A worm gearmotor presses a spring-loaded pin block down by a roller. We need the piece between motor shaft and roller, 400 times a year.

Datum is the face of the frame plate that the 12 mm shaft comes through. The shaft ends at 18 mm. Its key is 4 mm wide and 12 mm long, begins 1 mm from the shaft's end and stands 1.5 mm proud. The pin block's back passes at 22 mm.

The roller is a 16 mm cam follower that runs in front of your part, above the block. Its 6 mm stud is 16 mm long, M6 on the last 8 mm, and takes a 3 mm nut. The block travels 50 mm, and the roller must stand 4 mm clear of it at the top. The motor gives 8 N m, 16 at peak, and turns without end. The part must come off the shaft for service.

The roller has to move 50 + 4 = 54 mm from top to bottom, so the throw is 27 mm. A flat lever does that. I laser cut it from 10 mm S235, ream both holes, broach the keyway and plate it with zinc.

It lies between 8 and 18 mm, flush with the shaft's end and 4 mm from the passing block. Behind it the stud stands out by 6 mm, which holds the nut and still clears the frame by 2 mm.

The key decides the thickness. It bears on 9 mm of length and 1.5 mm of height. At peak, 16 / 0.006 = 2,670 N press there with 198 MPa. That is under the steel's 235 MPa but not by much; at rated torque it is half.

The shaft end has a 13 mm radius, which leaves 7 mm of wall for an M5 set screw opposite the key. The roller's end has an 8 mm radius, the same as the roller, so nothing stands out beyond it.

The model, in build123d:

```python
"""Crank. The shaft's axis is Z and the roller lies toward +X; z = 0 is the back, 8 mm in front of the frame plate's face."""

from math import asin, cos, sin
from build123d import *

ROLLER = (16, 11, 6)                        # CF6 cam follower: outside, width, stud
PIN_STROKE = 50
OVERSHOOT = 4                               # the roller's gap above the raised block
THROW = (PIN_STROKE + OVERSHOOT) / 2
CRANK_T = 10
CRANK_SHAFT = 12
CRANK_KEY = (4, 4, 12)
CRANK_KEYWAY = CRANK_SHAFT / 2 + 1.8
DOWN = (Align.CENTER, Align.CENTER, Align.MAX)


def holes(spots, d):
    """Round holes in the sketch in hand."""
    with Locations(*spots):
        Circle(d / 2, mode=Mode.SUBTRACT)


def drill(face, spots, d, depth):
    """Holes into the part in hand, from a face's plane."""
    with Locations(face), Locations(*spots):
        Cylinder(d / 2, depth, align=DOWN, mode=Mode.SUBTRACT)


def link(length, r0, r1):
    """The outline of a lever along +X: round ends joined by tangents."""
    lean = asin((r0 - r1) / length)
    u, v = sin(lean), cos(lean)
    with BuildSketch() as shape:
        Polygon((r0 * u, -r0 * v), (length + r1 * u, -r1 * v), (length + r1 * u, r1 * v), (r0 * u, r0 * v), align=None)
        Circle(r0)
        with Locations((length, 0)):
            Circle(r1)
    return shape.sketch


with BuildPart() as crank:
    with BuildSketch():
        add(link(THROW, 13, 8))
        holes([(0, 0)], CRANK_SHAFT)
        holes([(THROW, 0)], ROLLER[2])
        Rectangle(CRANK_KEYWAY, CRANK_KEY[0], align=(Align.MIN, Align.CENTER), mode=Mode.SUBTRACT)
    extrude(amount=CRANK_T)
    drill(Plane.YZ, [(0, CRANK_T / 2)], 5, 13)

result = crank.part
```
